Upright pin of a removable blade lock for a combat robot. It stands in the blade and is pulled out by hand before a fight. Heights in mm from the blade's top face.
- Blade: 4 thick, with a 6.3 hole. The floor is 10 below the top face.
- The pin must stop at the right depth by itself.
- A 3 mm wire bar crosses the pin at 26 and is bonded in. It serves as the handle and ties the pin to the frame.
- A bought ball plunger, 3 diameter and 5 long, has to catch under the blade's lower edge.
- Load: 220 N sideways, acting 17.25 above the blade.
- Handled with sweaty hands and kept in a toolbox, so it mustn't rust or have sharp edges.
- We need 100 a year.

The pin bends most where it enters the blade. There, 220 N x 17.25 mm on a 6.1 mm diameter gives 170 MPa. Stainless 303 yields near 240, turns cleanly and doesn't rust, so it suits a small turned part like this.

The 6.1 mm tip is 8 mm long. It passes through the blade and ends 2 mm above the floor, with a 1 mm chamfer to find the hole. Above it the body steps up to 6.8 mm, and that shoulder rests on the blade and sets the depth. The body rises 29.5 mm and carries a narrow 8 mm ring.

Chamfers on the pin's two ends alone would leave the rims of the ring and the shoulder and the mouths of both holes sharp, which a pin handled with bare hands mustn't have. So the ring has a 0.3 mm chamfer on both rims and the holes' mouths a 0.2 mm one. The shoulder's rim gets only 0.1 mm, because it overlaps the blade's hole by just 0.25 mm all round; 0.15 mm of that is left to rest on the blade.

The cross hole at 26 mm is 3.1 mm, leaving a film for the bonding compound. A second hole, 5 mm below the shoulder, is reamed to 2.97 mm so the plunger presses in. Its ball then sits just under the blade's lower edge.

The part in build123d (millimetres):

```python
"""Safety pin. Its shoulder, which stands on the blade, is z = 0."""

from build123d import *

BREAK = 0.4  # chamfer round the top edge
RING_BREAK, SHOULDER_BREAK, HOLE_BREAK = 0.3, 0.1, 0.2  # no sharp edges; the shoulder's is small, as it barely overlaps the blade's hole
PIN_D, PIN_L, PIN_TIP_D, PIN_TIP_L = 6.8, 29.5, 6.1, 8
PIN_RING_D, PIN_RING_Z, PIN_RING_W = 8, 12.5, 1
BAR_Z = 26
BAR_HOLE, PLUNGER_HOLE = 3.1, 2.97  # the bar is bonded, the plunger pressed
PLUNGER_Z = -5


def turned(*profile):
    """A half section of (radius, z) points, to be revolved about z."""
    with BuildSketch(Plane.YZ) as section:  # keeps the seam of the turned faces clear of the cross holes
        Polygon(*profile, align=None)
    return section.sketch


r, tip, ring = PIN_D / 2, PIN_TIP_D / 2, PIN_RING_D / 2
section = turned(
    (0, -PIN_TIP_L), (tip - 1, -PIN_TIP_L), (tip, 1 - PIN_TIP_L), (tip, 0), (r - SHOULDER_BREAK, 0), (r, SHOULDER_BREAK),
    (r, PIN_RING_Z), (ring - RING_BREAK, PIN_RING_Z), (ring, PIN_RING_Z + RING_BREAK),
    (ring, PIN_RING_Z + PIN_RING_W - RING_BREAK), (ring - RING_BREAK, PIN_RING_Z + PIN_RING_W),
    (r, PIN_RING_Z + PIN_RING_W), (r, PIN_L - BREAK), (r - BREAK, PIN_L), (0, PIN_L))
with BuildPart() as pin:
    revolve(section, axis=Axis.Z)
    for z, d in ((BAR_Z, BAR_HOLE), (PLUNGER_Z, PLUNGER_HOLE)):
        with Locations(Plane.YZ.shift_origin((0, 0, z))):
            Hole(d / 2)
    chamfer(pin.edges().filter_by(GeomType.BSPLINE), HOLE_BREAK)  # the holes' mouths

result = pin.part
```
